We need a stand for the operator's screen on a greenhouse robot. It also carries the computer and covers the arm's controller. Datum: the hatch's top face, mid-machine; x across, y rearward, z up, mm.

- Hatch: M4 fixing points at (±142, −62) and (±142, 110).
- Controller below: 180 x 120 x 60, centred at (0, 10), giving off 15 W; its leads rise to z 93.
- Screen: 310 x 172 x 20, about 1.1 kg. The lower edge of its face lies at y −318, z 17, and it leans back, 31.5° from level. M3 threads in both sides, 50 and 140 up from that edge, 12 behind the face.
- On top: computer at (−9, −5) and router at (105, −15), each with M3 threads underneath at y ±30 from its middle.
- Four 4 mm leads pass in a 30 mm grommet at (0, 85).

Damp air, occasional drips. Twenty a year.

The screen settles the height: its upper edge ends at 17 + 172 sin 31.5° = 107 mm, so the top lies there. That leaves 105 mm inside, 12 above the controller's leads.

Top and sides start at y −169, close behind the screen's upper edge, which lies at −318 + 172 cos 31.5° = −171. A top that started at −158 would leave a 13 mm gap and let drips in behind the screen. The gap that is left, 2 mm wide at the upper face and 1 mm at the underside, takes up the folding tolerance. A bead of silicone closes it once the screen is in, and has to be cut before the screen comes out again.

It is one piece of 2 mm 5052, laser-cut and folded: feet first, then the back, then the sides. The sides stand 0.2 mm clear of the screen and run forward as cheeks, which hold it by its own side threads, so no frame is needed.

The feet turn inward, 24 mm wide, and keep the outline narrow. A driver can't reach them from beside, so the top has a 10 mm hole above each screw, closed later with a rubber plug. The feet's holes are 5 mm for M4, to take up the folding tolerance.

Sixteen slots of 50 x 5 mm in the back let the controller's heat out. They stand upright under a closed top, away from most drips.

CAD program (build123d, mm):

```python
"""Console. Carries the screen and the computer, and covers the arm's controller. z = 0 is the floor, 349 below the hatch's top face."""

import math
from build123d import *

DECK_Z = 345
HATCH_T = 2
HATCH_GAP = 2
HATCH_Z = DECK_Z + HATCH_GAP + HATCH_T
SCREEN_W = 310
SCREEN_L = 172
SCREEN_T = 20
SCREEN_TILT = 31.5
SCREEN = Pos(0, -318, 366) * Rot(SCREEN_TILT, 0, 0)  # the lower edge of its face
SCREEN_SCREW_Y = (50, 140)
CONSOLE_T, CONSOLE_TOP, CONSOLE_Y, CONSOLE_FOOT = 2, 456, (-169, 150), 22  # a bead of silicone closes the gap between top and screen
CONSOLE_SCREWS = [(s * (SCREEN_W / 2 - 13), y) for s in (-1, 1) for y in (-62, 110)]
DRIVER_HOLE = 10
COMPUTER_AT = (-9, -5)
ROUTER_AT = (105, -15)
UNDER_SCREW = 30  # each is held from below by two screws, this far before and behind its middle
CONSOLE_WAY = 30
CONSOLE_WAY_Y = 85
CLEAR = {2: 2.4, 2.5: 2.9, 3: 3.4, 4: 4.5, 5: 5.5, 6: 6.6, 8: 9}
DOWN = (Align.CENTER, Align.CENTER, Align.MAX)
SIDES = (-1, 1)


def facing(at, z_dir, x_dir=None):
    return Plane(at, x_dir=x_dir, z_dir=z_dir).location


def outline(points, plane=Plane.XY, radius=0):
    with BuildSketch(plane) as sketch:
        with BuildLine():
            Polyline(points, close=True)
        make_face()
        if radius:
            fillet(sketch.vertices(), radius)
    return sketch.sketch


def alongside(points, t):
    """The line that runs t to the right of the one through the points."""
    line = [Vector(p) for p in points]
    ways = [(b - a).normalized() for a, b in zip(line, line[1:])]
    right = [Vector(w.Y, -w.X) for w in ways]
    return [p + (a + b) * (t / (1 + a.dot(b))) for p, a, b in zip(line, right[:1] + right, right + right[-1:])]


def folded(points, t, plane):
    """The section of a bent sheet whose outer face runs clockwise through the points; every bend has an inside radius of t."""
    outer, inner = [Vector(p) for p in points], alongside(points, t)
    ways = [(b - a).normalized() for a, b in zip(outer, outer[1:])]
    with BuildSketch(plane) as sketch:
        with BuildLine():
            Polyline(outer + inner[::-1], close=True)
        make_face()
        for k in range(1, len(outer) - 1):
            tight, wide = (inner[k], outer[k]) if ways[k - 1].cross(ways[k]).Z < 0 else (outer[k], inner[k])
            fillet(sketch.vertices().sort_by_distance(tight)[0], t)
            fillet(sketch.vertices().sort_by_distance(wide)[0], 2 * t)
    return sketch.sketch


def drilled(d, depth):
    Cylinder(d / 2, depth, align=DOWN, mode=Mode.SUBTRACT)


SCREEN_HOLES = [facing((s * SCREEN_W / 2, y, -SCREEN_T / 2 - 2), (s, 0, 0)) for s in SIDES for y in SCREEN_SCREW_Y]

t, half, (front, rear) = CONSOLE_T, SCREEN_W / 2 + 0.2 + CONSOLE_T, CONSOLE_Y
toe, heel, peak = ((SCREEN * Pos(0, y, z)).position for y, z in ((0, 0), (0, -SCREEN_T), (SCREEN_L, 0)))
side = [(half, CONSOLE_TOP), (half, HATCH_Z), (half - CONSOLE_FOOT - t, HATCH_Z)]
with BuildPart() as console:
    extrude(folded([(-x, z) for x, z in side[::-1]] + side, t, Plane.XZ.offset(-rear)), rear - front)
    cheek = [(front, HATCH_Z + 3 * t), (heel.Y, HATCH_Z + 3 * t), (toe.Y, toe.Z), (peak.Y - 3 * t / math.tan(math.radians(SCREEN_TILT)), peak.Z - 3 * t), (front, CONSOLE_TOP - 3 * t)]
    for x in (-half, half - t):
        extrude(outline(cheek, Plane.YZ.offset(x)), t, dir=(1, 0, 0))
    extrude(folded([(rear, CONSOLE_TOP), (rear + 3 * t, CONSOLE_TOP), (rear + 3 * t, HATCH_Z + 1)], t, Plane.YZ), half - 3 * t, both=True)
    with BuildSketch(Plane.XZ.offset(-rear - 3 * t)):  # vents
        with Locations((0, 400)):
            with GridLocations(14, 0, 16, 1):
                SlotOverall(50, 5, rotation=90)
    extrude(amount=t, mode=Mode.SUBTRACT)
    with Locations([(x, y, CONSOLE_TOP) for x, y in CONSOLE_SCREWS]):  # the driver reaches its feet through its top, which plugs close
        drilled(DRIVER_HOLE, t)
        drilled(CLEAR[4] + 0.5, CONSOLE_TOP - HATCH_Z)
    with Locations([SCREEN * at * Pos(0, 0, t + 1) for at in SCREEN_HOLES]):
        drilled(CLEAR[3], t + 2)
    with Locations([(x, y + s * UNDER_SCREW, CONSOLE_TOP) for x, y in (COMPUTER_AT, ROUTER_AT) for s in SIDES]):
        drilled(CLEAR[3], t)
    with Locations((0, CONSOLE_WAY_Y, CONSOLE_TOP)):
        drilled(CONSOLE_WAY, t)

result = console.part
```
